The torch on a welding robot can carry welding voltage, and the arm must not. Separate the torch mount from the tool flange without losing the torch's position.

Datum: the tool flange's face. The flange is a steel pilot, 65 mm across with a 45 mm bore, and it stands 4 mm proud of a fixed lid. It has six M4 threads on a 55 mm circle and a 4 mm dowel on the same circle, midway between two of them. The mount is aluminium, 72 mm across, with a 65 mm recess 2 mm deep. Its screws run in 6 mm insulating bushes; each clamps with about 3 kN. The dowel is an insulator too.

The load is 10 kg, centred 80 mm away, turning either way. Spatter and metal dust settle on every edge. A torch cable passes through the bore. We need 1,500 a year.

The part has to be stiff under clamped screws as well as insulating, so I use phenolic laminate, turned from tube and drilled in a jig. Six screws press it with 18,000 / 1,350 = 13 MPa, which it bears without creeping as a soft plastic would.

The web between the two metal faces is 5 mm thick. A rim, 72 mm across, reaches 3 mm back over the flange's pilot and centres the disc, 1 mm short of the lid. On the other side a spigot of nearly 65 mm enters the mount's recess by 2 mm, so position passes from pilot to pilot. The spigot is 2.2 mm long. At 2 mm, the depth of the recess, the mount's edge could bear on the rim, which has nothing behind it, before the web is pressed. The 0.2 mm left at the shoulder lets the web alone take the screws.

The rim also keeps dust from bridging the gap: outside, the path leads from the lid across the 1 mm gap and 5.8 mm down the rim. In the bore the path is 5 mm. The shortest path is at the screw heads, and the disc does not guard it: their 12 mm steel washers are joined to the flange through the screws, and lie 1 mm from the mount in 14 mm counterbores that open toward the torch. Common heads, 4 mm high, would bring two of the screws nearer still to live metal: they end only 0.4 mm inside the counterbores' mouths, and the torch's aluminium bar, screwed to the mount, lies across part of two mouths. Spatter and dust can bridge either gap, and tolerances can use up most of the 0.4 mm. So I ask two things of the mount's designer. The first is M4 x 30 screws with low heads, 2.8 mm high (DIN 7984): in a counterbore 8 mm deep, over a 2 mm bush collar and a 1.6 mm washer, that leaves 8 - 2 - 1.6 - 2.8 = 1.6 mm. The second is that each counterbore is filled flush with neutral-cure silicone once the screws are tight, and that it cures before the bar is screwed on. Whoever takes the mount off later must fill them anew. The holes are 6.2 mm for the bushes and 4.1 mm for the dowel.

CAD program (CadQuery, mm):

```python
"""Insulating disc. The tool flange's face is at z = -110, and the torch mount lies below it."""

import cadquery as cq

LEAD_IN = 0.5
PLAY = 0.06  # on the diameter of pilots and journals, off the shaft

FLANGE_Z = -110
PASSAGE = 45
TOOL_CIRCLE = 55
DISC_Z, TOOL_BUSH = -115, (6, 13.5, 2)  # under the insulating disc; the shank, collar and collar height of the screws' laminate bushes
SPIGOT_L = 2.2  # the mount's recess is 2 deep, so its edge stays 0.2 off the shoulder and the web alone takes the screws

bore_r = PASSAGE / 2
spigot_r = (65 - PLAY) / 2
recess_r = 65 / 2
rim_r = 72 / 2
shoulder_z = DISC_Z + SPIGOT_L
top_z = FLANGE_Z + 3

# The profile of (radius, height) points, with every outside corner chamfered
profile = [
    (bore_r + LEAD_IN, DISC_Z),
    (spigot_r - LEAD_IN, DISC_Z),
    (spigot_r, DISC_Z + LEAD_IN),
    (spigot_r, shoulder_z),
    (rim_r - LEAD_IN, shoulder_z),
    (rim_r, shoulder_z + LEAD_IN),
    (rim_r, top_z - LEAD_IN),
    (rim_r - LEAD_IN, top_z),
    (recess_r + LEAD_IN, top_z),
    (recess_r, top_z - LEAD_IN),
    (recess_r, FLANGE_Z),
    (bore_r + LEAD_IN, FLANGE_Z),
    (bore_r, FLANGE_Z - LEAD_IN),
    (bore_r, DISC_Z + LEAD_IN),
]

disc = cq.Workplane("XZ").polyline(profile).close().revolve(360, (0, 0, 0), (0, 1, 0))

# Holes for the tool's screws and pin
result = (
    disc.copyWorkplane(cq.Workplane("XY", origin=(0, 0, FLANGE_Z)))
    .polarArray(TOOL_CIRCLE / 2, 30, 360, 6)
    .hole(TOOL_BUSH[0] + 0.2)
    .pushPoints([(TOOL_CIRCLE / 2, 0)])
    .hole(4.1)
)
```
